We need a mount for a 180 x 180 mm control box, under 3 kg with its fittings, on the turning body of an outdoor fire monitor. Positions are from the centre of the box's back, x to the right and y up, seen from the front. Four M5 screws on a 144 x 90 mm pattern come from inside the box and reach 5 mm past its back. Behind, the mount is welded to the edges of two stainless legs, each 5 mm thick and 60 mm high, from y = 2 to 62: one at x = -57 to -52, the other at x = 9 to 14. A breather 20 mm across sticks out 6 mm from the box's back at (-30, -40) and must stay open to the air. One per monitor, 300 a year, and weight counts.

A flat plate is enough, and a laser cuts it with no tooling. Only the four M5 threads are tapped afterwards, so their holes must be cut at 4.2 mm, not at the thread's full 5 mm that the model shows. It is 304, to weld to the stainless legs and stand the weather.

The thickness is 5 mm, which gives the M5 screws their full 5 mm of thread, so no nuts are needed behind. The outline follows the box at 180 mm wide, with 4 mm corners, and runs 7 mm below it.

The breather stands taller than the plate is thick, so it needs an opening. I make that a 110 x 66 mm window. A second window, 34 x 70 mm, lies to the right of the legs. Together they take out about 0.37 kg of the 1.3 kg that a solid plate would weigh. Both keep clear of the weld lines and leave at least 12 mm of metal beside the screw holes. Their 10 mm corners avoid sharp notches.

The model, in FreeCAD:

```python
"""Box plate. Its rear face, which is welded to the legs, is at z = 0; the box's back lies against the face at z = 5."""

import FreeCAD as App
import Part
from FreeCAD import Vector

CONTROL_W, CONTROL_H = 180, 180  # the control box
CONTROL_FIXINGS = (144, 90)
BACK_T, BACK_DROP = 5, 7
BACK_WINDOWS = ((0, -45, 110, 66), (40, 40, 34, 70))  # x, y, width, height


def rounded_box(x, y, w, h, r):
    """A block of the plate's thickness with its low corner at (x, y) and its upright edges rounded."""
    box = Part.makeBox(w, h, BACK_T, Vector(x, y, 0))
    return box.makeFillet(r, [e for e in box.Edges if e.BoundBox.ZLength > BACK_T / 2])


def grid(pitch_x, pitch_y):
    return [(i * pitch_x / 2, j * pitch_y / 2) for i, j in ((-1, -1), (1, -1), (1, 1), (-1, 1))]


plate = rounded_box(-CONTROL_W / 2, -CONTROL_H / 2 - BACK_DROP, CONTROL_W, CONTROL_H + BACK_DROP, 4)
for cx, cy, w, h in BACK_WINDOWS:
    plate = plate.cut(rounded_box(cx - w / 2, cy - h / 2, w, h, 10))
for x, y in grid(*CONTROL_FIXINGS):
    plate = plate.cut(Part.makeCylinder(5 / 2, BACK_T, Vector(x, y, 0)))

result = plate
Part.show(result)
```
